At the front of each rubber track a free wheel turns the belt round and takes its tension. Sizes along the axis are from the wheel's middle.
- The belt's steel horns run on it at a radius of 153 mm. Their tips lie from 20.5 to 54.5 mm out on each side. They widen evenly toward the belt, and at a radius of 180 mm lie from 17 to 58 mm out. Core bars pass at a radius of 170 mm. The wheel must keep the belt in line.
- Worst load: 45 kN straight back, when the drive stalls in reverse.
- It turns on a 30 mm shaft in two bushes, 34 mm outside and 34 long, flange undersides at ±50.
- Face seals 45 x 58 at both ends: housing from ±61, 11 deep, 61 mm lip, ramp from 61.8 mm at 10°.
- The bearing blocks begin at ±63. The frame's opening is 124 mm wide.
- Oil-filled, with an M10 x 1 plug. Mud packs round it.
- 400 a year.

A solid wheel of this size would be mostly useless weight, and turning a web from solid would waste most of the blank. A sand casting in 42CrMo4 gives hub, web and rim at once, at a number where a pattern pays. Rim and flange are then hardened, and the bush seats ground.

The treads are at 153 mm radius and reach 47 mm out, which clears the frame's opening by 15 mm a side. A 32 mm wide flange rises to 168 mm, 2 mm short of the core bars, with 4.5 mm of play to the tips of each row of horns. The horns widen toward the belt, so the least play is 2.9 mm, at 165 mm radius, where the flange's chamfer begins.

The web is 12 mm thick. Hub and rim taper away from it so the mould lets go, and 6 mm radii join them. Six 60 mm holes save weight and let mud out.

At 45 kN the two bushes see 45,000 / (2 x 30 x 34) = 22 MPa. The oil filler enters square to the hub's cone, where a plug can be reached from the side.

The model, in build123d:

```python
"""Idler."""

import math
from build123d import *

def polar(r, angle):
    return r * math.cos(math.radians(angle)), r * math.sin(math.radians(angle))


HORN_R = 153
SHELL_HALF = 61
SEAL_Z = 62
SEAL_H = 10
SEAL_FLOAT = 2
SEAL_FLOOR = SEAL_Z - SEAL_H - SEAL_FLOAT
SEAL_LIP, LIP_LEAD, LIP_END, RAMP_D, RAMP_START, RAMP_ANGLE, SEAL_CORNER = 61, (0.5, 0.8), 1.2, 61.8, 2.8, 10, 0.8
SEAL_DEPTH = SHELL_HALF - SEAL_FLOOR
BUSH_OD = 34
LEAD_IN = 1
GUIDE_ROOT = 17
PLUG_THREAD = 14
IDLER_SUMP_R = 23
SUMP_HALF = 18
IDLER_FLANGE_R, IDLER_RIM_R, IDLER_HALF, IDLER_WEB, TREAD_CORNER = 168, 142, 47, 12, 2
IDLER_HUB_R, IDLER_CONE, IDLER_CONE_R = 40, 30, 56
IDLER_HOLE_D, IDLER_HOLE_AT = 60, [polar(100, 30 + 60 * k) for k in range(6)]
OIL_R = 49
OIL_Z = IDLER_WEB / 2 + (IDLER_CONE_R - OIL_R) / math.tan(math.radians(IDLER_CONE))
HANGING = (Align.CENTER, Align.CENTER, Align.MAX)


def both_halves(points):
    """An outline given for z > 0, followed by its mirror image."""
    return [*points, *[(r, -z) for r, z in reversed(points)]]


def ramp_r(depth):
    return RAMP_D / 2 - (depth - RAMP_START) * math.tan(math.radians(RAMP_ANGLE))


def seal_seat(face, way):
    """From the face at that z, the given way along z: lead-in, lip, and the ramp down to the floor."""
    lip = SEAL_LIP / 2
    return [(r, face + way * depth) for r, depth in ((lip + LIP_LEAD[0], 0), (lip, LIP_LEAD[1]), (lip, LIP_END), (RAMP_D / 2, RAMP_START), (ramp_r(SEAL_DEPTH), SEAL_DEPTH))]


BUSH_SEAT = [(BUSH_OD / 2 + LEAD_IN, SEAL_FLOOR), (BUSH_OD / 2, SEAL_FLOOR - LEAD_IN)]


def hub_inside(sump_r):
    """From the oil's room out to the end face."""
    return [(sump_r, SUMP_HALF), (BUSH_OD / 2, SUMP_HALF), *BUSH_SEAT[::-1], *seal_seat(SHELL_HALF, -1)[::-1]]


def seal_corners(section):
    return section.vertices().filter_by(lambda v: abs(v.X - ramp_r(SEAL_DEPTH)) < 0.01)


def idler_hub():
    """From the end of the hub down its cone to the web."""
    rise = (IDLER_CONE_R - IDLER_HUB_R - 1) / math.tan(math.radians(IDLER_CONE))
    return [(IDLER_HUB_R, SHELL_HALF), (IDLER_HUB_R + 1, IDLER_WEB / 2 + rise), (IDLER_CONE_R, IDLER_WEB / 2)]


def idler_web_corners(section):
    return section.vertices().filter_by(lambda v: abs(abs(v.Y) - IDLER_WEB / 2) < 0.01)


OIL_PORT = Pos(OIL_R, 0, OIL_Z) * Rot(0, 90 - IDLER_CONE, 0)  # square to the hub's cone

rim = [(IDLER_RIM_R - 3, IDLER_WEB / 2), (IDLER_RIM_R, IDLER_HALF), (HORN_R, IDLER_HALF), (HORN_R, GUIDE_ROOT - 1), (IDLER_FLANGE_R, GUIDE_ROOT - 1)]
with BuildPart() as idler:
    with BuildSketch(Plane.XZ) as section:
        Polygon(*both_halves([*hub_inside(IDLER_SUMP_R), *idler_hub(), *rim]), align=None)
        fillet(idler_web_corners(section), 6)
        fillet(seal_corners(section), SEAL_CORNER)
        fillet(section.vertices().filter_by(lambda v: abs(v.X - HORN_R) < 0.01 and abs(v.Y) < GUIDE_ROOT), TREAD_CORNER)
        chamfer(section.vertices().group_by(Axis.X)[-1], 3)
    revolve(axis=Axis.Z)
    with Locations(*IDLER_HOLE_AT):
        Hole(IDLER_HOLE_D / 2)
    with Locations(OIL_PORT * Pos(0, 0, 1)):  # the oil filler, M10 x 1
        Cylinder(5, PLUG_THREAD + 1, align=HANGING, mode=Mode.SUBTRACT)
        Cylinder(4.5, 45, align=HANGING, mode=Mode.SUBTRACT)

result = idler.part
```
